At each end of a robot's upper arm, a tube must be joined to a cast joint. Design the piece between them; we need 600 a year. Take z from the joint's rim, towards the tube.

The joint has a recess 109 mm wide and 4.5 mm deep. Ten M4 screws stand in it on a 98 mm circle and are never taken out. Their hexagon heads are 7 mm across flats, with 8 mm washers, and a spanner reaches them from the side. A radial M2.5 locating screw enters at z −2.2 and reaches 3.8 mm in past the recess's wall. Seen from the tube, the first of the ten screws stands 15° anticlockwise from it.

The aluminium tube is 88 mm outside and starts at z 1.5. Its end is bored to 81 mm for 31 mm. A keyway 3.04 mm wide, in line with the locating screw, reaches 41.7 mm from the axis. The joint axes at the tube's two ends must come out parallel.

Wires run through the middle. The connection takes 207 N m at peak.

A disc for the screws and a sleeve for the tube, turned in one piece from thick 6061-T6 tube, leave a 70 mm passage for the wires.

The sleeve is 80.9 mm across and 30 mm long, for a bonded lap with 0.05 mm of adhesive all round. At 207 N m the bond sees about 1.3 MPa in shear, so length is no problem. A 3 mm pin pressed into the sleeve stands 1 mm proud of the tube's bore and runs in the keyway. It sets the angle while the adhesive cures.

The disc is 6 mm thick and fits the recess at 108.9 mm. Ten milled keyholes, 8.6 mm with 4.5 mm slots, drop over the screw heads and seat after a 10° twist. The sleeve starts only 8.5 mm inside the screw circle, so bending in the disc stays near 47 MPa and aluminium is enough.

The part in FreeCAD (millimetres):

```python
"""Tube flange."""

import math
import FreeCAD as App
import Part
from FreeCAD import Vector

LEAD, BREAK = 0.5, 0.3  # lead-in chamfer, broken edge
SPIGOT_PLAY = 0.1
BOND_PLAY = 0.1
DOWEL_GRIP = 0.02
PITCH = {2: 0.4, 2.5: 0.45, 3: 0.5, 4: 0.7, 5: 0.8, 6: 1, 8: 1.25}
CLEAR = {2: 2.2, 2.5: 2.7, 3: 3.4, 4: 4.5, 5: 5.5, 6: 6.6, 8: 9}


class LARGE:
    neck = 114
    spigot, recess, bolt, bolt_circle, keyhole, locator = 109, 4.5, 4, 98, 8.6, 2.5


COUPLING_SCREWS, COUPLING_START, TWIST = 10, 15, 10
LIP = 1.5
LOCATOR_DEPTH, LOCATOR_LENGTH, LOCATOR_FLAT = 2.2, 6, 0.3


class UPPER_TUBE:
    d, wall, lap = 88, 4, 30  # wall and lap


class KEY:
    """A pin in each bonded lap runs in a keyway, and sets the joint axes parallel."""
    d, long, proud, back = 3, 6, 1, 6


X = Vector(1, 0, 0)
Z = Vector(0, 0, 1)


def tan(angle):
    return math.tan(math.radians(angle))


def polar(circle, angle):
    return Vector(circle / 2 * math.cos(math.radians(angle)), circle / 2 * math.sin(math.radians(angle)), 0)


def contour(steps, inside=False):
    """One side of a turned section as (diameter, z). A step is (diameter, from, to) and the chamfers of its free corners."""
    way, points = (2 if inside else -2), []
    for d, low, high, *edges in steps:
        first, last = (*edges, 0, 0)[:2]
        points += [(d + way * first, low), (d, low + first)] if first else [(d, low)]
        points += [(d, high - last), (d + way * last, high)] if last else [(d, high)]
    return points


def spun(points):
    """Revolves a half section of (diameter, z) about z."""
    section = [Vector(d / 2, 0, z) for d, z in points]
    face = Part.Face(Part.makePolygon(section + section[:1]))
    return face.revolve(Vector(0, 0, 0), Z, 360)


def turned(outside, inside):
    """Revolves the steps of a turned piece."""
    return spun(contour(outside) + contour(inside, True)[::-1])


def thread_depths(d, engaged):
    """How deep a blind hole is tapped and drilled for a screw that goes in so far."""
    return round(engaged + 1.6 * PITCH[d], 1), round(engaged + 3.4 * PITCH[d], 1)


def tapped(d, engaged):
    """The cutter of a blind tapped hole, down from the origin."""
    thread, drilled = thread_depths(d, engaged)
    core = round(d - PITCH[d], 2)
    return spun([(0, 0.5), (d, 0.5), (d, -thread), (core, -thread), (core, -drilled), (0, -drilled - core / 2 * tan(20))])


def locator_thread(j, z_rim):
    cutter = tapped(j.locator, locator_engaged(j))
    cutter.Placement = App.Placement(Vector(j.spigot / 2, 0, z_rim - LOCATOR_DEPTH), App.Rotation(Z, X))
    return cutter


def locator_engaged(j):
    return LOCATOR_LENGTH + LOCATOR_FLAT - (j.neck - j.spigot) / 2


def keyholes(j, z_rim, lip=LIP):
    """The turning half of a coupling: ten keyholes and the locating screw's thread."""
    circle, slot = j.bolt_circle, CLEAR[j.bolt]
    outer, inner = circle + slot, circle - slot
    start, end = COUPLING_START, COUPLING_START + TWIST

    def meets(side):
        """The angle at which a side of the slot runs into the round hole."""
        return end - math.degrees(math.acos((circle**2 + side**2 - j.keyhole**2) / (2 * circle * side)))

    outer_end, inner_end = meets(outer), meets(inner)
    arcs = [
        Part.Arc(polar(inner, start), polar(circle, start) + polar(slot, start - 90), polar(outer, start)),
        Part.Arc(polar(outer, start), polar(outer, (start + outer_end) / 2), polar(outer, outer_end)),
        Part.Arc(polar(outer, outer_end), polar(circle, end) + polar(j.keyhole, end + 90), polar(inner, inner_end)),
        Part.Arc(polar(inner, inner_end), polar(inner, (start + inner_end) / 2), polar(inner, start)),
    ]
    profile = Part.Face(Part.Wire([arc.toShape() for arc in arcs]))
    profile.translate(Vector(0, 0, z_rim - j.recess))
    keyhole = profile.extrude(Z * (j.recess + lip))
    holes = [keyhole.rotated(Vector(0, 0, 0), Z, 360 * k / COUPLING_SCREWS) for k in range(COUPLING_SCREWS)]
    return holes + [locator_thread(j, z_rim)]


def lap_bore(tube):
    return tube.d - 2 * tube.wall + 1


def key_place(bore, z):
    """The outer end of the pin in a lap for that bore."""
    return Vector(bore / 2 + KEY.proud, 0, z)


def key_hole(place):
    return Part.makeCylinder((KEY.d - DOWEL_GRIP) / 2, KEY.long + 2, place, -X)


TUBE_KEY = key_place(lap_bore(UPPER_TUBE), LIP + KEY.back)


def tube_flange_steps():
    lap, top = lap_bore(UPPER_TUBE), LIP + UPPER_TUBE.lap
    return ([(LARGE.spigot - SPIGOT_PLAY, -LARGE.recess, LIP, LEAD, BREAK), (lap - BOND_PLAY, LIP, top, 0, 1)], [(lap - 11, -LARGE.recess, top, 1, 1)])


flange = turned(*tube_flange_steps())
for hole in keyholes(LARGE, 0):
    flange = flange.cut(hole)
flange = flange.cut(key_hole(TUBE_KEY))

result = flange
Part.show(result)
```
